On a tracked robot this housing carries the shaft of one rear drive wheel outside the hull, and it must slide with the axle to tension the track. Measured outward from the hull side's outer face, the shaft's 25 mm shoulder lies at −4 mm, followed by two 6004 bearings (20 × 42 × 12) with a 2 mm ring between their inner races, then a 25 × 42 × 5 shaft seal; belt and weight together load the wheel with 500 N at 30 mm, and the wheel's hub begins at 33 mm, inside a 126 mm recess. The hull side is 8 mm thick and has a slot 52 mm high with 6 mm of travel, whose inner 3 mm the motor's pilot fills; four M5 screws on a 70 mm circle, at 45 degrees to the slot, run through slots into the motor's face. Mud and water reach it; 40 a year.

Screws that run right through into the motor let housing and motor clamp the hull side between them, and slide together when loosened. So I need a flange, a short pilot and a bearing barrel, all round: a turned piece in 6061-T6.

The pilot is 51.94 mm across and 4 mm long. It guides the axle in the 52 mm slot and stays 1 mm clear of the motor's pilot. The flange is 88 mm across and 6 mm thick, with four 5.5 mm holes. At either end of the travel, two of the hull side's 5.5 mm screw slots reach 42.2 mm from the axle. An 84 mm flange would leave them open by 0.2 mm and let water in; this one covers them with 1.8 mm to spare.

The load acts outside both bearings, so the outer one carries about twice as much, 1,000 N. I put the barrel outside the flange to bring it as near to the belt as the hub allows. It ends at 29 mm, 4 mm short of the hub, with a 5 mm wall.

A 37 mm shoulder, 2 mm wide, parts the outer races and matches the ring between the inner ones. The outer seat runs on to take the seal.

The part in build123d (millimetres):

```python
"""Rear bearing housing. z counts outward from the robot's middle; the hull side's outer face lies at z = 105."""

import math
from typing import NamedTuple
from build123d import *

BELT_W = 50
PULLEY_WEB = 11
PULLEY_DISH = 3
TRACK_Y = 110
HULL_Y = 105
SEAT_D = 42
SHOULDER_D = 37
BEARING_W = 12
PILOT_D = 52
HUB_FLANGE_T = 8
SLEEVE_L = 11
SHIM_T = 2
SEAL_W = 5
REAR_FLANGE, REAR_PCD = (88, 6), 70  # the flange covers the hull side's screw slots at both ends of the travel
DRIVE_HUB_OUT = TRACK_Y + BELT_W - PULLEY_DISH
DRIVE_HUB_IN = DRIVE_HUB_OUT - PULLEY_WEB - HUB_FLANGE_T
REAR_BEARING_Y = DRIVE_HUB_IN - SLEEVE_L - 2 * BEARING_W - SHIM_T
COARSE = {2: 0.4, 2.5: 0.45, 3: 0.5, 4: 0.7, 5: 0.8, 6: 1, 8: 1.25}
CLEARANCE = {2: 2.4, 2.5: 2.9, 3: 3.4, 4: 4.5, 5: 5.5, 6: 6.6, 8: 9}
SUNK_HEAD, SINK = 2.24, 0.2  # ISO 10642 heads, seated so far under the face
LIGHT_PRESS = 0.01


class Holes(NamedTuple):
    """Like holes, each running down -z from its place. kind: plain, blind, sunk, tapped (blind) or threaded (through)."""
    kind: str
    d: float
    depth: float
    places: list
    pitch: float = 0

    @property
    def lead(self):
        return self.pitch or COARSE[self.d]

    @property
    def drill_d(self):
        return CLEARANCE[self.d] if self.kind == "sunk" else round(self.d - self.lead, 2) if self.kind in ("tapped", "threaded") else self.d

    @property
    def drill_depth(self):
        return self.depth + 1.6 * self.lead if self.kind == "tapped" else self.depth

    @property
    def sink_d(self):
        return SUNK_HEAD * self.d + 2 * SINK


def spots(points, z=0, down=False):
    return [Pos(x, y, z) * Rot(180 * down, 0, 0) for x, y in points]


def circle(pcd, count, start=0):
    return [(pcd / 2 * math.cos(a), pcd / 2 * math.sin(a)) for a in (math.radians(start + 360 * k / count) for k in range(count))]


def half_section(points):
    """Half of a turned piece, from (radius, z) or (radius, z, chamfer)."""
    out = []
    for k, point in enumerate(points):
        here = Vector(point[0], 0, point[1])
        near = [Vector(p[0], 0, p[1]) for p in (points[k - 1], points[(k + 1) % len(points)])]
        out += [here + (p - here).normalized() * point[2] for p in near] if len(point) > 2 else [here]
    return Face(Wire.make_polygon(out))


def hole_shape(holes):
    r, point = holes.drill_d / 2, holes.drill_d / 2 / math.tan(math.radians(59))
    wall = {
        "plain": lambda: [(r, 0.5), (r, -holes.depth - 0.5), (0, -holes.depth - 0.5)],
        "blind": lambda: [(r, 0.5), (r, -holes.depth), (0, -holes.depth - point)],
        "threaded": lambda: [(holes.d / 2, 0.5), (holes.d / 2, -holes.depth - 0.5), (0, -holes.depth - 0.5)],
        "tapped": lambda: [(holes.d / 2, 0.5), (holes.d / 2, -holes.depth), (r, -holes.depth), (r, -holes.drill_depth), (0, -holes.drill_depth - point)],
        "sunk": lambda: [(holes.sink_d / 2 + 0.1, 0.1), (r, r - holes.sink_d / 2), (r, -holes.depth - 0.5), (0, -holes.depth - 0.5)],
    }[holes.kind]()
    return Solid.revolve(half_section([(0, wall[0][1]), *wall]), 360, Axis.Z)


def drill(*patterns):
    for holes in patterns:
        with Locations(*holes.places):
            add(hole_shape(holes), mode=Mode.SUBTRACT)


REAR_HOUSING_END = REAR_BEARING_Y + 2 * BEARING_W + SHIM_T + SEAL_W + 2


def rear_housing_holes():
    return Holes("plain", CLEARANCE[5], REAR_FLANGE[1], spots(circle(REAR_PCD, 4, 45), HULL_Y + REAR_FLANGE[1]))


z0, z1, stop = REAR_BEARING_Y, REAR_HOUSING_END, REAR_BEARING_Y + BEARING_W
seat, pilot, flange, shoulder = (SEAT_D - LIGHT_PRESS) / 2, PILOT_D / 2 - 0.03, REAR_FLANGE[0] / 2, SHOULDER_D / 2
with BuildPart() as part:
    revolve(half_section([
        (seat, z0, 0.5), (pilot, z0, 0.8), (pilot, HULL_Y), (flange, HULL_Y), (flange, HULL_Y + REAR_FLANGE[1], 0.5),
        (PILOT_D / 2, HULL_Y + REAR_FLANGE[1]), (PILOT_D / 2, z1, 0.8), (seat, z1, 0.8),
        (seat, stop + SHIM_T), (shoulder, stop + SHIM_T), (shoulder, stop), (seat, stop)]), Axis.Z)
    drill(rear_housing_holes())

result = part.part
```
